This wall is the right side of the filter cabinet in a mobile downdraft welding table. It stands on the fan cabinet, carries the suction table and holds the door's hinges. Datum: its outer face, foot and front plane.

- The cabinet is 534 mm high and 594 deep.
- M8 joints at top and foot: 18 mm in; 87, 297 and 507 back.
- Gaskets lie 32 to 48 mm in. The wall's foot presses the lower one; the upper must stay uncovered.
- The door's seal bears on the front plane, 8 to 18 mm in. Filters slide out past it, 36 mm in.
- M5 hinge screws: 11 mm back; 69, 99, 426 and 456 up.
- M5 earth stud in the front: 14 mm in, 372 up.
- A back panel laps the inside of its rear edge.

Work of 150 kg may stand 331 mm outside this wall; the opposite wall is 664 mm away. Dry, dusty air. 400 a year.

Work beyond the wall loads it with 150 × 9.81 × 995/664 = 2.21 kN. Over 594 × 1.5 mm that averages 2.5 MPa, so 1.5 mm DC01 is ample if its edges are stiff. It is laser cut, folded inward on all four sides and powder coated.

Each flange has its own task:

- The front one, 30 mm wide, gives the door's seal a flat face and still clears the filters by 6 mm.
- The rear one, also 30 mm, takes the back panel.
- The top one ends at 30 mm, 2 mm short of the upper gasket.
- The foot is 60 mm wide and covers the lower gasket with 12 mm to spare. At 30 mm it would miss it.

Top and foot have three 9 mm holes each for the M8 joints. An M5 thread would get under two turns in this sheet, so the hinge screws pass 5.5 mm holes into tapped backing pieces. The earth stud is pressed into a 5 mm hole.

The part in build123d (millimetres):

```python
"""Filter side right. Its outer face is x = 332, its front plane y = -278 and its foot z = 0."""

from collections import namedtuple
from math import radians, sin, tan
from build123d import *

SHEET = 1.5
SEAM = 0.2  # between folded edges that are welded
CLEAR = {4: 4.5, 5: 5.5, 6: 6.6, 8: 9, 10: 11}
CASTOR_H = 82
BASE_T = 6
HALF_W = 332
FRONT_Y = -278
BACK_Y = 316
MID_Y = (FRONT_Y + BACK_Y) / 2
FAN_Z, FAN_H, FILTER_H = CASTOR_H + BASE_T, 485, 534
FILTER_Z = FAN_Z + FAN_H
JAMB, TOP_FLANGE, FOOT_FLANGE = 30, 30, 60
JOINT_BOLTS = [(x, MID_Y + y) for x in (-314, 314) for y in (-210, 0, 210)]
STRAP_JAMB_AT = (318, 945)
HINGE_AXIS = (355, -280)
HINGE_Z = (657, 1014)
HINGE_SCREW_Y = 13
HINGE_SCREWS = 30
X, Y, Z = Vector(1, 0, 0), Vector(0, 1, 0), Vector(0, 0, 1)


def aim(point, way):
    """The place at a point whose z runs along way."""
    return Plane(point, z_dir=way).location


def corners(u0, u1, v0, v1):
    """A rectangle whose sides are LOW, RIGHT, HIGH and LEFT, in that order."""
    return [(u0, v0), (u1, v0), (u1, v1), (u0, v1)]


LOW, RIGHT, HIGH, LEFT = range(4)
Leg = namedtuple("Leg", "length turn short", defaults=(90, (None, None)))


def flange(root, legs, spans, t):
    """Folds that follow each other. root has x along the edge, y off the sheet and z through it; a span is the start and end of the bend, of the flat's root and of its tip."""
    solids = []
    for k, (leg, (bend, foot, tip)) in enumerate(zip(legs, spans)):
        hinge = Axis(root.from_local_coords((0, 0, 2 * t if leg.turn > 0 else -t)), root.x_dir * (1 if leg.turn > 0 else -1))
        section = Face(Wire.make_polygon([root.from_local_coords((x, 0, z)) for x, z in corners(*bend, 0, t)]))
        solids.append(Solid.revolve(section, abs(leg.turn), hinge))
        root = Plane(hinge.position + (root.origin - hinge.position).rotate(Axis((0, 0, 0), hinge.direction), abs(leg.turn)), root.x_dir, root.z_dir.rotate(Axis((0, 0, 0), root.x_dir), leg.turn))
        flat = leg.length - 2 * t * (1 if k == len(legs) - 1 else 2)
        outline = [(foot[0], 0), (foot[1], 0), (tip[1], flat), (tip[0], flat)]
        solids.append(Solid.extrude(Face(Wire.make_polygon([root.from_local_coords(p) for p in outline])), root.z_dir * t))
        root = Plane(root.from_local_coords((0, flat)), root.x_dir, root.z_dir)
    return solids


def folded(plane, outline, flanges, t=SHEET):
    """A sheet whose outside lies on plane, in outside sizes, with flanges {side: legs} folded toward the plane's z.
    Flanges that meet close corner to corner for the weld, and their lips are mitred."""
    points, n = [Vector(p) for p in outline], len(outline)
    ways = [(points[(k + 1) % n] - points[k]).normalized() for k in range(n)]
    back = [2 * t * (k in flanges) for k in range(n)]
    turns = [radians(ways[k - 1].get_angle(ways[k])) for k in range(n)]
    web = [points[k] + (ways[k] * back[k - 1] - ways[k - 1] * back[k]) / sin(turns[k]) for k in range(n)]
    with BuildPart() as part:
        with BuildSketch(plane):
            Polygon(*web, align=None)
        extrude(amount=t)
        for side, legs in flanges.items():
            spans = []
            for k, leg in enumerate(legs):
                ends = []
                for corner, neighbour, way, short in ((side, (side - 1) % n, 1, leg.short[0]), ((side + 1) % n, (side + 1) % n, -1, leg.short[1])):
                    end = ((web[corner] if short is None else points[corner]) - web[side]).dot(ways[side]) + way * (short or 0)
                    other, slope = flanges.get(neighbour, []), tan(turns[corner] / 2)
                    if short is None and other and k == 0:
                        ends.append((end + way * SEAM, *[end - way * (t * slope - SEAM / 2)] * 2))
                    elif short is None and other and leg.turn > 0:
                        mitre = (leg.length - 2 * t) * slope * (len(other) > k)
                        ends.append((end + way * SEAM, end + way * SEAM, end + way * (SEAM + mitre)))
                    else:
                        ends.append((end, end, end))
                spans.append(list(zip(*ends)))
            add(flange(Plane(plane.from_local_coords(web[side]), plane.origin - plane.from_local_coords(ways[side]), plane.z_dir), legs, [[(-a, -b) for a, b in span] for span in spans], t))
    return part.part


def drill(points, way, d, depth=4):
    """Holes through the sheet at these points."""
    with Locations(*[aim(p, way) for p in points]):
        Hole(d / 2, depth)


LEFT_WALL = Plane.YZ.offset(-HALF_W)


def cabinet_side(height, foot):
    """The left wall, flanged inward at front, top and rear, and at the foot if that is bolted down."""
    flanges = {LEFT: [Leg(JAMB)], HIGH: [Leg(TOP_FLANGE)], RIGHT: [Leg(JAMB)]} | ({LOW: [Leg(foot)]} if foot else {})
    with BuildPart() as part:
        add(folded(LEFT_WALL, corners(FRONT_Y, BACK_Y, 0, height), flanges))
        drill([(x, y, z) for x, y in JOINT_BOLTS for z in [height] + [0] * bool(foot)], Z, CLEAR[8])
    return part.part


FRAME_HINGE_SCREWS = [(HINGE_AXIS[1] + HINGE_SCREW_Y, z + dz) for z in HINGE_Z for dz in (-HINGE_SCREWS / 2, HINGE_SCREWS / 2)]


def make_filter_side_left():
    return cabinet_side(FILTER_H, FOOT_FLANGE)


with BuildPart() as part:
    add(mirror(make_filter_side_left(), Plane.YZ, mode=Mode.PRIVATE))
    drill([(HALF_W, y, z - FILTER_Z) for y, z in FRAME_HINGE_SCREWS], X, CLEAR[5])
    drill([(STRAP_JAMB_AT[0], FRONT_Y, STRAP_JAMB_AT[1] - FILTER_Z)], Y, 5)

result = part.part
```
